We need a plate that closes the rear of a hollow-shaft servo motor and carries the shaft's rear bearing. Datum z = 0 is the motor case's rear face, z pointing out.

The case is 90 mm outside and 80 mm in the bore, with four M2.5 threads on an 85 mm circle at 45°, 135° and so on. The bearing, 30 × 37 × 4, sits at z −0.5 to 3.5 and locates the shaft both ways; thrust is about 150 N. The shaft is 32 mm across just inside it. A brake bolts on behind with the same four screws. Its 37 mm spigot, 1.45 mm long, must end 0.05 mm short of the bearing. The brake's torque is 1.9 N m.

The windings end at z −4 and need 2 mm of air. Their leads, a block 5 mm deep and 8 mm wide, come out at 0°, between radius 35 and 40. Yearly need: 2,000.

The bearing has to run true to the motor's bore, so seat and spigot are both turned, in 6061-T6. The spigot is 80 mm across and 2 mm long, and its face at z −2 keeps the 2 mm of air to the windings.

The bearing's seat is 37 mm across and stops at a lip 1.5 mm thick with a 35 mm hole, which clears the 32 mm shaft by 1.5 mm all round. Between its chamfers the bearing's outer ring is flat from 35.15 to 36.4 mm across, so the thrust presses on 70 mm² of lip with only 2.1 N/mm². For the brake's spigot to end 0.05 mm behind the bearing, the rear face must lie at 3.5 + 0.05 + 1.45 = 5 mm. That makes the plate 7 mm thick in all.

Four 2.9 mm holes pass the brake's screws into the case. A notch 12 mm wide and 11 mm deep from the edge lets the leads out, with 2 mm to spare on each side and 1 mm at its floor.

CAD program (build123d, mm):

```python
"""End plate 32. The motor case's rear face, z = 0 in the brief, lies at z = 98 here."""

import math
from dataclasses import dataclass, replace
from functools import cache
from build123d import *

SPOT_FACE_D = 11.5
LEAD = 0.5
BOARD = 1.6
TIE_END = 14
SHAFT_BEARING = 4
MOTOR_FRONT = 11
MOTOR_WALL = 5
WINDING = 4
END_PLATE = 7
END_SPIGOT = 2
WINDING_AIR = 2
REAR_LIP = 1.5
SENSOR_RELIEF = 1
RING_Z = (0.5, 5)
READ_GAP = 1.5
READ_HEAD = (6, 5, 1)
POST = RING_Z[1] + READ_GAP + READ_HEAD[2]
NOTCH_WIDTH = 12
NOTCH_DEPTH = 11


@dataclass(frozen=True)
class Head:
    """The boards, cap, tie plate and ring section that two sizes of drive share."""
    name: str
    board_d: float
    bore: float
    posts: float  # half the side of their square
    plug_r: float
    out_pins: int  # of the encoder board's second socket
    ring_d: float
    amplifier_d: float
    amplifier_bore: float
    amplifier_r: float  # its screws and its plugs
    retainer: tuple  # the wave generator's retaining ring: thickness, wall, groove width and depth, shaft beyond the wave generator

    track_r = property(lambda head: head.ring_d / 2 - 2)
    cap_r = property(lambda head: head.board_d / 2 + 2)


LARGE = Head("large", 62, 22, 17, 23, 10, 40, 52, 22, 19, (0.6, 2, 0.7, 0.5, 2.2))


@dataclass(frozen=True)
class Drive:
    size: int
    head: Head
    count: int  # screws in each circle
    case_d: float
    mount: tuple  # circle, screw, its length, the motor case's flange, the link's flange
    tie_screw: float
    dowel: tuple
    bearing: tuple  # crossed roller: bore, outside, width
    sensor: tuple  # outside, thickness, windows' middle radius, their width, rib
    web: tuple  # that the gauges lie on: its pocket, width, thickness
    link: tuple  # circle, screw, its length, the link's flange
    hub: tuple  # circle, screw, its length
    hub_pins: tuple  # circle, dowel, its length
    spline: tuple  # outside, width, circle, screw, its length
    cup: tuple  # outside, length, bore, boss, its thickness
    cup_screws: tuple  # circle, screw, its length
    motor: tuple  # outside, stack, rotor outside, rotor bore, N m
    shaft: tuple  # journal, bearing outside, bore
    tube: tuple  # outside, bore
    tube_seal: tuple  # outside, width
    dust_seal: tuple  # bore, outside
    brake: tuple  # thickness, N m, screw length
    torque: tuple  # lasting and peak N m at the joint
    grams: tuple  # gear set, crossed roller bearing, motor, brake

    bearing_z = property(lambda d: d.sensor[1] + 6)
    shoulder_z = property(lambda d: d.bearing_z + d.bearing[2])
    cup_z = property(lambda d: d.shoulder_z + 3)
    motor_z = property(lambda d: d.cup_z + d.cup[1])
    wave_z = property(lambda d: d.motor_z - d.spline[1])
    seat_z = property(lambda d: d.motor_z + d.mount[3])
    room_z = property(lambda d: d.motor_z + MOTOR_FRONT)
    stack_z = property(lambda d: d.room_z + WINDING_AIR + WINDING)
    plate_z = property(lambda d: d.stack_z + d.motor[1] + WINDING + WINDING_AIR)
    rear_z = property(lambda d: d.plate_z + REAR_LIP)
    hub_z = property(lambda d: d.rear_z + SHAFT_BEARING)
    brake_z = property(lambda d: d.plate_z + END_PLATE)
    head_z = property(lambda d: d.brake_z + d.brake[0])
    motor_r = property(lambda d: d.motor[0] / 2 + MOTOR_WALL)
    passage_r = property(lambda d: max(d.motor_r, d.head.posts + TIE_END) + 1)
    tube_z = property(lambda d: (SENSOR_RELIEF, d.head_z + POST + BOARD))
    collar_r = property(lambda d: d.bearing[0] / 2 + 4)
    nose_r = property(lambda d: d.tube[0] / 2 + 2)
    land_r = property(lambda d: d.bearing[0] / 2 + 5)
    link_bore_r = property(lambda d: max(d.link[0] - SPOT_FACE_D - 1.5, d.head.amplifier_d + 2) / 2)
    sensor_metal = property(lambda d: "alloy steel 42CrMo4" if d.head == LARGE else "aluminium 7075-T6")  # the steel bar comes quenched and tempered


D32 = Drive(32, LARGE, 8, 116, mount=(100, 5, 60, 8, 10), tie_screw=50, dowel=(5, 10), bearing=(60, 90, 13),
            sensor=(90, 9, 33, 5, 2), web=(7, 5, 0.6), link=(80, 5, 16, 8), hub=(49, 5, 20), hub_pins=(52, 4, 14), spline=(110, 10, 100, 4, 20),
            cup=(82, 22, 32, 52, 3.5), cup_screws=(41, 5, 12), motor=(80, 20, 54, 34, 1.8), shaft=(30, 37, 22),
            tube=(20, 18), tube_seal=(26, 4), dust_seal=(32, 42), brake=(13, 1.9, 20), torque=(135, 233), grams=(510, 300, 600, 400))
Z = Vector(0, 0, 1)
PITCH = {2: 0.4, 2.5: 0.45, 3: 0.5, 4: 0.7, 5: 0.8, 6: 1, 12: 1, 20: 1}
CLEAR = {2: 2.4, 2.5: 2.9, 3: 3.4, 4: 4.5, 5: 5.5, 6: 6.6}
UP = (Align.CENTER, Align.CENTER, Align.MIN)


def polar(r, angle):
    return r * math.cos(math.radians(angle)), r * math.sin(math.radians(angle))


def point(frame, *p):
    return list((frame * Pos(*p)).position)


def way(frame, *p):
    return list((frame * Pos(*p)).position - frame.position)


@dataclass(frozen=True)
class Holes:
    kind: str  # drill, flat (a counterbore), tap or ream
    d: float
    depth: float
    spots: list
    into: Vector
    blind: bool = False

    def placed(self, frame):
        return replace(self, spots=[point(frame, *p) for p in self.spots], into=Vector(way(frame, *self.into)))

    @property
    def pilot(self):
        """Diameter and depth of the drilled hole."""
        if self.kind == "tap":
            return self.d - PITCH[self.d], self.depth + 2 * PITCH[self.d] * self.blind
        return (round(self.d) - 0.2, self.depth + 0.6 * self.blind) if self.kind == "ream" else (self.d, self.depth)


def circle(pcd, count, z, start=0.5):
    """Spots on a bolt circle; start is in pitches."""
    return [(*polar(pcd / 2, (k + start) * 360 / count), z) for k in range(count)]


def bore(all_holes):
    """Cuts holes in the part that is being built."""
    for holes in all_holes:
        with Locations(*(Plane(spot, z_dir=holes.into) for spot in holes.spots)):
            Cylinder(holes.d / 2, holes.depth, align=UP, mode=Mode.SUBTRACT)
            if holes.pilot[1] > holes.depth:
                Cylinder(holes.pilot[0] / 2, holes.pilot[1], align=UP, mode=Mode.SUBTRACT)


def eased(*outline):
    """A closed outline; a third number chamfers that corner."""
    out = []
    for before, corner, after in zip(outline[-1:] + outline, outline, outline[1:] + outline):
        for other in (before, after) if len(corner) > 2 else ():
            share = corner[2] / math.dist(corner[:2], other[:2])
            out.append((corner[0] + (other[0] - corner[0]) * share, corner[1] + (other[1] - corner[1]) * share))
        out += [corner] * (len(corner) == 2)
    return out


def half_section(outline):
    """The sketch of (radius, z) corners that is revolved about Z."""
    with BuildSketch(Plane.XZ) as sketch:
        with BuildLine():
            Polyline(*outline, close=True)
        make_face()
    return sketch.sketch


def plate_spots(d, z):
    return circle(2 * d.motor_r - MOTOR_WALL, 4, z)


def end_plate_shape(d):
    face, spigot, seat_r = d.plate_z + END_SPIGOT, d.motor[0] / 2, d.shaft[1] / 2
    return (eased((seat_r - 1, d.plate_z), (spigot, d.plate_z, LEAD), (spigot, face), (d.motor_r, face), (d.motor_r, d.brake_z),
                  (seat_r, d.brake_z, 0.3), (seat_r, d.rear_z), (seat_r - 1, d.rear_z)),
            [Holes("drill", CLEAR[2.5], END_PLATE - END_SPIGOT, plate_spots(d, d.brake_z), -Z)])


@cache
def make_end_plate(d):
    outline, holes = end_plate_shape(d)
    with BuildPart() as plate:
        revolve(half_section(outline), Axis.Z)
        with BuildSketch(Plane.XY.offset(d.plate_z)):
            with Locations((d.motor_r, 0)):
                RectangleRounded(2 * NOTCH_DEPTH, NOTCH_WIDTH, 3)
        extrude(amount=END_PLATE, mode=Mode.SUBTRACT)
        bore(holes)
    return plate.part


result = make_end_plate(D32)
```
